- Keeps stray light in, so that a toy robot's dark visor shows only four bright arcs.
- Datum: pen tip on the paper; sizes sideways, ahead, up.
- In front: the face, 2 mm thick, and a visor of 1.85 mm flush in its opening. The opening spreads from a point 15 mm behind the pen and 45 mm up. 50 mm ahead it passes 0/77, 40/95.5, 52/80, 33/49.5 and 0/38 mm (sideways/up), mirrored.
- Visor bosses: 32 mm to each side, 61 mm up, 5.2 mm across at their tips, which end 34.8 mm ahead.
- Lamp board: its front lies 33.2 mm ahead. 2.6 mm screws go through it into the bosses.
- Light guides: rings 16.7 mm across and 1.9 mm wide, centred 16.5 mm to each side and 61 mm up, each split level by 1.6 mm.
- Needed: 40,000 a year.

Black ABS blocks the light, and injection moulding gives the curved sheet and its openings in one shot.

The sheet is about 1.6 mm thick and follows the back of the face. It is 7% larger than the visor's opening, so it laps behind the face by 1 to 2 mm above and below. Its ends are cut straight, 38.2 mm to each side.

Two cups reach back to the lamp board. Each takes a visor boss in a 5.4 mm bore and has a 1.6 mm floor, which just fills the space between boss and board. The two screws therefore clamp board, mask and visor together, and the mask needs no fastening of its own.

The four arc slots are 2.1 mm wide, 0.1 mm clear of the light guides on each side. The bridges between upper and lower arcs are 1.4 mm.

The part in build123d (millimetres):

```python
"""Eye mask."""

import math
from functools import cache
from build123d import *

WALL = 2
DRAFT = 0.6
FLOOR = 3.5
LEFT = (1, 0, 0)
RIGHT = (-1, 0, 0)
AHEAD = (0, -1, 0)
HULL_MIDDLE = (0, -3)
HULL = [(FLOOR, -47, 59, 50, 0.25, 2.1, 4.3), (5, -50, 62, 53, 0.26, 2.1, 4.3), (16, -54, 66, 53, 0.27, 2.3, 4.3), (35, -57, 72, 53, 0.26, 2.5, 4.9),
        (48, -54, 72, 52, 0.17, 2.6, 6.4), (51, -53, 66, 52, 0.1, 2.7, 7.2), (64, -50, 43, 49, -0.05, 2.7, 7.6), (77, -41, 24, 45, -0.15, 2.4, 7.2),
        (87, -33, 12, 31, -0.2, 2.1, 5), (90, -22, 6, 15, -0.06, 2, 3.2), (91, -7, 2, 4, 0, 2, 2)]
WINDOW_APEX, WINDOW_MIDDLE, WINDOW_Y = (0, 15, 45), 60, -50
WINDOW = [(0, 76.8), (3.5, 78.3), (12, 83.8), (21, 89.3), (30.7, 93.8), (40.3, 95.5), (48, 94), (51.8, 88.3), (52, 80.3), (49.7, 71.5), (45.8, 62.8), (40.3, 55.6), (33, 49.5), (26, 45), (18.5, 41.8), (11.5, 39.7), (0, 38.1)]  # x, z
EYE_X, EYE_Z, EYE_D, EYE_WIDTH, EYE_SPLIT = 16.5, 61, 16.6, 1.8, 1.7
EYE_SCREW_X = 32
EYE_BOARD_Y = -33.2
MASK_WALL = 1.6
MASK_HALF = 38.2
VISOR_BOSS_D = 5.2
CLEAR_D = 2.9


def blend(rows, v):
    """The row at v (0 to 1) on the cubic B-spline that the rows steer."""
    spans = len(rows) - 3
    knots = [min(max(k - 3, 0), spans) for k in range(len(rows) + 4)]
    s, k = v * spans, min(int(v * spans), spans - 1)
    near = rows[k:k + 4]
    for level in (1, 2, 3):
        shares = [(s - knots[k + j + level]) / (knots[k + j + 4] - knots[k + j + level]) for j in range(4 - level)]
        near = [[p + (q - p) * t for p, q in zip(a, b)] for a, b, t in zip(near, near[1:], shares)]
    return near[0]


def spot(rows, middle, v, turn):
    """A point of the level section at v: two halves of a superellipse."""
    z, front, rear, half, narrowing, n_front, n_rear = blend(rows, v)
    c, s = math.cos(turn), math.sin(turn)
    end, n, narrowing = (rear, n_rear, narrowing) if s > 0 else (front, n_front, 0)
    r = (abs(c) ** n + abs(s) ** n) ** (-1 / n)
    return Vector(middle[0] + half * c * r * (1 - narrowing * (s * r) ** 2), middle[1] + (end - middle[1]) * abs(s) * r, z)


def lofted(rows, middle, depth, rings, steps, start=0.0):
    """The solid whose skin lies depth under that of the rows."""
    sections, at = [], lambda v, turn: spot(rows, middle, min(max(v, 0), 1), turn)
    for i in range(rings + 1):
        v, points = start + (1 - start) * i / rings, []
        for turn in (math.pi * j / steps for j in range(2 * steps)):
            normal = (at(v, turn + 0.001) - at(v, turn - 0.001)).cross(at(v + 0.001, turn) - at(v - 0.001, turn)).normalized()
            points.append(at(v, turn) - normal * depth)
        if i in (0, rings):
            level = blend(rows, v)[0] + depth * (-1 if i else 0 if start else 0.9)
            points = [Vector(p.X, p.Y, level) for p in points]
        halves = []
        for half, way in ((points[:steps + 1], 1), (points[steps:] + points[:1], -1)):
            along = Vector(0, way * (half[1] - half[0]).length, 0)
            halves.append(Edge.make_spline(half, [along, -along], parameters=list(range(steps + 1)), scale=False))
        sections.append(Wire(halves))
    return Solid.make_loft(sections)


@cache
def hull(depth=0.0):
    return lofted(HULL, HULL_MIDDLE, depth, 28, 28, start=0.2 if depth > WALL else 0)


def lean(length, angle=DRAFT):
    return length * math.tan(math.radians(angle))


def slab(x0=-99, x1=99, y0=-99, y1=99, z0=-30, z1=130):
    return Solid.make_box(x1 - x0, y1 - y0, z1 - z0, Plane((x0, y0, z0)))


def rod(d, at, way, length):
    return Solid.make_cylinder(d / 2, length, Plane(at, z_dir=way))


def cone(d0, d1, at, way, length):
    return Solid.make_cone(d0 / 2, d1 / 2, length, Plane(at, z_dir=way))


def post(d, tip, way, length):
    """A drafted boss or core pin: d across at its tip, thicker along way."""
    return cone(d, d + 2 * lean(length), tip, way, length)


def both(*shapes):
    return [s for shape in shapes for s in (shape, shape.mirror(Plane.YZ))]


def window(size=1.0):
    """The visor's seat: a cone that opens to the front."""
    apex, outlines = Vector(WINDOW_APEX), []
    half = [Vector(x * size, WINDOW_Y, WINDOW_MIDDLE + (z - WINDOW_MIDDLE) * size) for x, z in WINDOW]
    for share in (0.5, 1.25):
        side = Edge.make_spline([apex + (p - apex) * share for p in half], [LEFT, RIGHT], scale=False)
        outlines.append(Wire([side, side.mirror(Plane.YZ)]))
    return Solid.make_loft(outlines, ruled=True)


def eye_arcs(more, y):
    """The four arcs of the eyes, seen from the front."""
    with BuildSketch(Plane.XZ.offset(-y)) as arcs:
        with Locations((EYE_X, EYE_Z), (-EYE_X, EYE_Z)):
            Circle(EYE_D / 2 + more)
            Circle(EYE_D / 2 - EYE_WIDTH - more, mode=Mode.SUBTRACT)
            Rectangle(EYE_D + 2, EYE_SPLIT - 2 * more, mode=Mode.SUBTRACT)
    return arcs.sketch.faces()


def visor_boss(more=0.0):
    return post(VISOR_BOSS_D + 2 * more, (EYE_SCREW_X, EYE_BOARD_Y - MASK_WALL, EYE_Z), AHEAD, 16)


@cache
def make_eye_mask():
    foot = (EYE_SCREW_X, EYE_BOARD_Y, EYE_Z)
    with BuildPart() as mask:
        add(hull(WALL + 0.03) & window(1.07) & slab(-MASK_HALF, MASK_HALF))
        add(hull(WALL + MASK_WALL) - both(post(VISOR_BOSS_D + 3, foot, AHEAD, 18)), mode=Mode.SUBTRACT)
        add(both(visor_boss(0.1), rod(CLEAR_D, foot, AHEAD, 3)), mode=Mode.SUBTRACT)
        add([Solid.extrude(arc, (0, -20, 0)) for arc in eye_arcs(0.15, -38)], mode=Mode.SUBTRACT)
    return mask.part


result = make_eye_mask()
```
